- Carries one wire hook of a stator winder on two common sliding rods. Each machine has four, so 120 a year.
- Origin: midway between the rods, on their axes' level; x along the rods, y rearward.
- Rods: 12 in diameter, at y ±45. The bar's place along them is set at assembly.
- Hook: 5 mm sheet, its front face at y −2.5, lower edge 13.5 up, with M4 holes at x 0, 20 and 28 up. It must seat flat.
- Wire pull on the hook, along the rods: two strands of 55 N, 110 N in all, 122.5 up.
- Stroke: 25 toward +x, at 150 mm/s.
- Fixed neighbours: a support 33.5 away toward −x, a post 56.1 away toward +x, and a sole 16 below. To support and post, 25 mm must always stay free for a finger.

The finger gap sets the thickness. With 25 of stroke and 25 of gap, a post 56.1 away leaves 6.1 for half the bar, so it is 12 thick. It is milled from 6061 plate and anodised.

The bar is 114 long and reaches 11 below the rods' axes, 5 clear of the sole. Both 12.02 rod holes are reamed in one set-up, so that it slides on without binding. An M5 set screw over each rod grips it at any place.

The hook bolts to an upstand 14 deep and 21 high. At its root the wire's pull gives 110 x 109.5 / (14 x 12² / 6) = 36 MPa, which is little for this alloy.

Two M4 screws at 20 and 28 up wouldn't hold the hook against that pull. They are only 8 apart, so each would have to take 110 x 98.5 / 8 = 1350 N across its axis. An M4 of class 8.8 clamps with about 4 kN, and at a friction of 0.15 that holds 600 N. The hook would turn in its 4.5 clearance holes and give by up to 6 mm either way at the wire. So one M4 at 24 up clamps it, between two 3 mm dowels at 18 and 30 up, which take 110 x 98.5 / 12 = 900 N each from the turning. With its half of the pull itself, the upper one takes 960 N, or 136 MPa across a hardened pin. It also bends the pin with 960 x 2.5 / (3.14 x 3³ / 32) = 906 MPa at the upstand's face, so a soft one won't do.

The dowels are 3 x 16 and are pressed 11 deep into the upstand. There the upper one presses on the mouth of its hole with 960 / (3 x 11) x (4 + 6 x 2.5 / 11) = 156 MPa, and the alloy yields at 276. Their holes are reamed to 2.98 and go right through, so that a worn pin can be driven out.

The hook's designer is asked for holes to suit, in place of the two at 20 and 28 up: one of 4.5 at 24 up, and two reamed to 3.05 at 18 and 30 up. On the dowels the hook can then give by no more than 0.05 / 12 x 98.5 = 0.4 mm either way at the wire. A hook without these holes doesn't fit this bar. In bar and hook alike, the dowel holes must be 12 ±0.02 apart, or the hook may not go on.

Behind the upstand runs a groove 12 wide and 5 deep. The cutter leaves a radius of 4.5 in its corner, which ends 12.5 up, below the hook's edge at 13.5. Without the groove the hook would ride on that radius and stand askew.

The model, in build123d:

```python
"""Hook bar. The cutter runs out in a groove under the hook, so that its seat is flat to the bottom."""

import math
from build123d import *

UP = (0, 0, 1)
RIGHT = (1, 0, 0)
BACK = (0, 1, 0)
FRONT = (0, -1, 0)
CUT = Mode.SUBTRACT


def pair(half, middle=0):
    return (middle - half, middle + half)


def grid(xs, ys, zs):
    many = lambda v: v if isinstance(v, (tuple, list)) else [v]
    return [(x, y, z) for x in many(xs) for y in many(ys) for z in many(zs)]


PITCH = {3: 0.5, 4: 0.7, 5: 0.8, 6: 1, 8: 1.25, 10: 1.5, 12: 1.75, 16: 2}
CORE = {3: 2.5, 4: 3.3, 5: 4.2, 6: 5, 8: 6.8, 10: 8.5, 12: 10.2, 16: 14}
PRESS = 0.02
SLIP = 0.02
DRILL_POINT = 140
ROD_D = 12
ROD_YS = pair(45)
HOOK_BAR_T = 12
HOOK_T = 5
HOOK_SCREW_Z = 24
HOOK_DOWEL_D = 3
HOOK_DOWEL_ZS = (18, 30)  # they keep the hook from turning
ROD_BAR_ZS = (-11, 13)


def at(point, way=UP, across=None):
    """A place whose z points along way; on an upright face its y points up."""
    across = across or (RIGHT if abs(way[2]) > 0.9 else Vector(UP).cross(Vector(way)))
    return Plane(point, across, way).location


def outline(corners, plane=Plane.XY):
    """A sketch through corners (u, v) or (u, v, radius)."""
    with BuildSketch(plane) as sketch:
        Polygon(*[c[:2] for c in corners], align=None)
        for u, v, radius in (c for c in corners if len(c) == 3 and c[2]):
            fillet(sketch.vertices().sort_by_distance((u, v, 0))[0], radius)
    return sketch.sketch


def rectangle(us, vs, radius=0):
    return [(us[0], vs[0], radius), (us[1], vs[0], radius), (us[1], vs[1], radius), (us[0], vs[1], radius)]


def prism(corners, axis, span, mode=Mode.ADD):
    """Extrudes an outline along X (corners are y, z), Y (x, z) or Z (x, y)."""
    plane, way = {"X": (Plane.YZ.offset(span[0]), RIGHT), "Y": (Plane.XZ.offset(-span[0]), BACK), "Z": (Plane.XY.offset(span[0]), UP)}[axis]
    extrude(outline(corners, plane), span[1] - span[0], dir=way, mode=mode)


def rounds(diameter, points, way, length, mode=Mode.ADD):
    with Locations(*[at(p, way) for p in points]):
        Cylinder(diameter / 2, length, align=(Align.CENTER, Align.CENTER, Align.MIN), mode=mode)


def drill(diameter, points, way, depth):
    rounds(diameter, points, way, depth, CUT)


def blind_hole(diameter, points, way, depth, angle=DRILL_POINT):
    """Holes that end in the drill's point; depth is that of the full diameter."""
    drill(diameter, points, way, depth)
    with Locations(*[at(p, way) * Pos(0, 0, depth) for p in points]):
        Cone(diameter / 2, 0, diameter / 2 / math.tan(math.radians(angle / 2)), align=(Align.CENTER, Align.CENTER, Align.MIN), mode=CUT)


def tap(size, points, way, depth, blind=True):
    """Tapped holes; a blind one is drilled three pitches deeper."""
    drill(size, points, way, depth)
    if blind:
        blind_hole(CORE[size], points, way, depth + 3 * PITCH[size])


def rod_bar(thick, zs, top=()):
    """A bar across both rods, with a set screw on each; top gives further corners of its upper edge."""
    corners = rectangle(pair(57), zs, 3)
    prism([*corners[:3], *top, corners[3]], "X", pair(thick / 2))
    drill(ROD_D + SLIP, grid(-thick / 2, ROD_YS, 0), RIGHT, thick)
    tap(5, grid(0, ROD_YS, 0), UP, zs[1], False)


seat, top = -HOOK_T / 2, ROD_BAR_ZS[1]
with BuildPart() as piece:
    rod_bar(HOOK_BAR_T, ROD_BAR_ZS, [(seat + 12, top), (seat + 12, top - 5, 4.5), (seat, top - 5, 4.5), (seat, 34), (seat - 14, 34, 2), (seat - 14, top, 4.5)])
    tap(4, grid(0, seat, HOOK_SCREW_Z), FRONT, 14, False)
    drill(HOOK_DOWEL_D - PRESS, grid(0, seat, HOOK_DOWEL_ZS), FRONT, 15)  # right through, and out past the radius at the foot of the upstand's front

result = piece.part
```
